The upper 655 mm of a breaker hammer's steel box hangs under a bolted flange, and this part forms one side and half the front of it. From the tool's axis, the box's inner faces lie 113 mm to the side and 175 mm in front with 32 mm corners, matching the 10 mm wall that it meets below; the back plate's outer face is 300 mm behind, and the lower wall's rear edge ends at 322 mm. The hose connections, 505 mm below the flange and 190 mm behind the axis, must be visible from the side, and so must the nitrogen valve's coupling, 245 mm below the flange. Bending at the flange reaches about 22 kN m under constant shock, and 40 are needed a year.

The lower seam fixes the shape of the section: 10 mm plate with one bend of 32 mm inside radius, so that both walls meet flush for a butt weld. S355 plate is laser-cut with its openings and then bent. The closed box has a section modulus of about 1.8 × 10⁶ mm³, so 22 kN m gives some 12 MPa, low enough to allow openings in the side.

A slot of 130 × 36 mm, centred 200 mm behind the axis and 500 mm below the flange, shows the hose connections. It stands upright and has round ends, which start no cracks. A 36 mm hole, 185 mm behind the axis and 245 mm down, shows the gas coupling. Both lie far from the bend, so they can be cut in the flat.

The rear edge runs from 322 mm at the seam to 300 mm at 220 mm below the flange, then straight up.

CAD program (build123d, mm):

```python
"""Far hood. The tool's axis is z, and x runs to the back. z = 0 is the flange's upper face, 30 above this part's top edge."""

import math
from types import SimpleNamespace as Sizes
from build123d import *

FLANGE_T = 30
SHELL_T, SHELL_R, SHELL_HALF, SHELL_FRONT, SHELL_BACK, HOOD_BACK = 10, 32, 123, -185, 185, 300
SHELL_INNER = SHELL_HALF - SHELL_T
HOUSING_FLOOR = -1480
BAND_H = 135
HOOD_Z = (-960, -850)
SHELL_Z = (HOUSING_FLOOR + BAND_H, -685)  # as much as 40 tonnes bend; the hoods are butt-welded on and the seam is ground flush
GUSSET_H = 220
SIGHT_SLOT = (200, -530)
GAS_PORT = (185, -275)


def contour(*spots):
    """A plate's outline, anticlockwise: a corner (x, y), or an arc (x, y, r) about that centre, hollow if r is negative."""
    circles = [(Vector(s[0], s[1]), s[2] if len(s) > 2 else 0) for s in spots]
    runs = []
    for (a, ra), (b, rb) in zip(circles, circles[1:] + circles[:1]):
        way = math.atan2((b - a).Y, (b - a).X) - math.asin((rb - ra) / (b - a).length)
        right = Vector(math.sin(way), -math.cos(way))
        runs.append((a + right * ra, b + right * rb))
    with BuildSketch() as sketch:
        with BuildLine():
            for (start, end), (after, _) in zip(runs, runs[1:] + runs[:1]):
                Line(start, end)
                if (after - end).length > 1e-6:
                    TangentArc(end, after, tangent=end - start)
        make_face()
    return sketch.sketch


def chamfered(profile):
    """The points of a turned profile; a corner (r, z, c) is broken by c."""
    points = []
    for before, here, after in zip(profile[-1:] + profile[:-1], profile, profile[1:] + profile[:1]):
        for other in (before, after) if len(here) > 2 else (None,):
            share = here[2] / math.dist(here[:2], other[:2]) if other else 0
            points.append(tuple(h + (o - h) * share for h, o in zip(here[:2], other or here)))
    return points


def half_section(profile):
    with BuildSketch(Plane.XZ) as sketch:
        Polygon(*chamfered(profile), align=None)
    return sketch.sketch


def drilled(holes):
    """What the drills and taps take away."""
    solids = []
    for h in holes:
        r, depth = h["d"] / 2, h["depth"]
        mouth = [(h["tap"] / 2, -1), (h["tap"] / 2, h["length"]), (r, h["length"])] if "tap" in h else [(r, -1)]
        section = half_section([(0, -1), *mouth, (r, depth), (0, depth + (0 if h["flat"] else 0.6 * r))])
        solids.append(Plane(h["at"], z_dir=h["along"]).location * Solid.revolve(section.face(), 360, Axis.Z))
    return solids


def half_sizes(t, z0, z1, back, slots=(), bores=()):
    """A bent half of the housing, side wall and half of the front; all are flush inside. back: the side's rear edge, from below."""
    return Sizes(t=t, front=SHELL_FRONT + SHELL_T - t, half=SHELL_INNER + t, tangent=SHELL_FRONT + SHELL_T + SHELL_R, z=(z0, z1), back=back, slots=slots, bores=bores)


SIDE_BACK = [(SHELL_BACK, SHELL_Z[0]), (SHELL_BACK + 60, HOOD_Z[0] - 35, -60), (HOOD_BACK - 55, HOOD_Z[1] + 55, 80), (HOOD_BACK + 20, -630),
             (HOOD_BACK, -FLANGE_T - GUSSET_H), (HOOD_BACK, -FLANGE_T)]
HOOD = half_sizes(SHELL_T, SHELL_Z[1], -FLANGE_T, SIDE_BACK, [SIGHT_SLOT], [GAS_PORT])
SLOT_SIZE = (130, 36)
GAS_PORT_D = 36
h = HOOD
side = 1
holes = ()

corner = (h.tangent, side * (SHELL_INNER - SHELL_R))
with BuildPart() as half:
    with BuildSketch(Plane.XY.offset(h.z[0])):
        with Locations(corner):
            quarter = (Align.MAX, Align.MIN if side > 0 else Align.MAX)
            Circle(SHELL_R + h.t)
            Circle(SHELL_R, mode=Mode.SUBTRACT)
            Rectangle(h.half, h.half, align=quarter, mode=Mode.INTERSECT)
        with Locations((h.front + h.t / 2, corner[1] / 2)):
            Rectangle(h.t, abs(corner[1]))
    extrude(amount=h.z[1] - h.z[0])
    with BuildSketch(Plane.XZ.offset(-side * (h.half - h.t / 2))):
        add(contour((h.tangent, h.back[-1][1]), (h.tangent, h.back[0][1]), *h.back))
        with Locations((0, sum(h.z) / 2)):
            Rectangle(3 * HOOD_BACK, h.z[1] - h.z[0], mode=Mode.INTERSECT)
        for at in h.slots:
            with Locations(at):
                SlotOverall(*SLOT_SIZE, rotation=90, mode=Mode.SUBTRACT)
        for at in h.bores:
            with Locations(at):
                Circle(GAS_PORT_D / 2, mode=Mode.SUBTRACT)
    extrude(amount=h.t / 2, both=True)
    if holes:
        add(drilled(holes), mode=Mode.SUBTRACT)

result = half.part
```
